- Closes the front of a plastic track roller against mud and holds its bearings in.
- Datum: the flat seat on the roller's front, at the bottom of a recess 83 mm in diameter.
- The bearing bore is 31.8 mm. The outer ring, 32 mm in diameter, lies 2 mm below the seat and must be clamped.
- Inside, a nut 20.8 mm across corners turns relative to the roller. The axle's tip stands 6.5 mm above the seat.
- The roller has three M4 threads, 11 mm deep, on a 57 mm circle. The screws are 16 mm long with button heads.
- Passing track lugs limit the part to 73 mm in diameter and 7.6 mm above the seat. Within 50 mm diameter it may rise 20 mm. The lugs' tips pass 33 mm from the roller's axis.
- Side thrust on the bearings: up to 510 N.
- Sun, rain and mud. 1,400 a year.

Clamping the ring matters as much as keeping mud out. A 31.6 mm spigot reaches 2.3 mm down, while the ring lies at 2 mm. It therefore touches 0.3 mm before the flange seats, and the screws hold the ring even if the roller's grip on it relaxes.

The flange is 70 mm in diameter and 7 mm thick, inside the limit set by the lugs. The 16 mm screws then enter the roller by almost 9 mm. Three of them share the 510 N, 170 N each. Their heads stand 2.2 mm above the flange, higher than the 7.6 mm limit, but reach only 32.3 mm from the axis. The lugs' tips clear them by just 0.7 mm.

A dome 40 mm wide at its foot rises 10 mm above the flange. Its 27 mm hollow clears the turning nut by 3 mm all round and the axle's tip by almost 8 mm. The dome's end is 3 mm thick and closed.

PA6 does not rust and moves with the heat as a nylon roller does. The cap is turned from bar and drilled with three 4.5 mm holes, so it needs no mould.

The part in CadQuery (millimetres):

```python
"""Roller cap."""

import math

import cadquery as cq

SEAT_LEAD = 0.3
B6201 = (12, 32, 10, 18.4)
SEAT_GRIP = 0.2
SPIGOT_PLAY = 0.2
NIP = 0.3
DISC_W = 22
DISH = 3
PAIR_TO = 17
CAP_D, CAP_T, CAP_EDGE, DOME_D, DOME_TOP_D, DOME_H, DOME_EDGE, DOME_WALL = 70, 7, 1.5, 40, 37, 10, 3, 3
CAP_PCD = 57
CAP_SCREWS = 3
CAP_HOLE = 4.5
CAP_ROOM = 27

FLOOR = DISC_W - DISH  # the face onto which a cap is drawn
CAP_AT = FLOOR + NIP
SMALL_SEAT = B6201[1] - SEAT_GRIP

# z = 0 is the flange's underside; the spigot bears on the outer ring of the front bearing.
low, spigot, top = PAIR_TO - CAP_AT, SMALL_SEAT - SPIGOT_PLAY, CAP_T + DOME_H
dome_taper = math.degrees(math.atan2((DOME_D - DOME_TOP_D) / 2, DOME_H))

blank = (
    cq.Workplane("XY")
    .circle(CAP_D / 2)
    .extrude(CAP_T)
    .faces(">Z").edges().fillet(CAP_EDGE)
    .faces(">Z").workplane()
    .circle(DOME_D / 2)
    .extrude(DOME_H, taper=dome_taper)
    .faces(">Z").edges().fillet(DOME_EDGE)
    .faces("<Z").workplane()
    .circle(spigot / 2)
    .extrude(-low)
    .faces("<Z").edges().chamfer(SEAT_LEAD)
    .faces("<Z").workplane()
    .circle(CAP_ROOM / 2)
    .cutBlind(-(top - DOME_WALL - low))
)

lid = (
    blank
    .copyWorkplane(cq.Workplane("XY", origin=(0, 0, CAP_T)))
    .polarArray(CAP_PCD / 2, 0, 360, CAP_SCREWS)
    .hole(CAP_HOLE)
)

result = lid
```
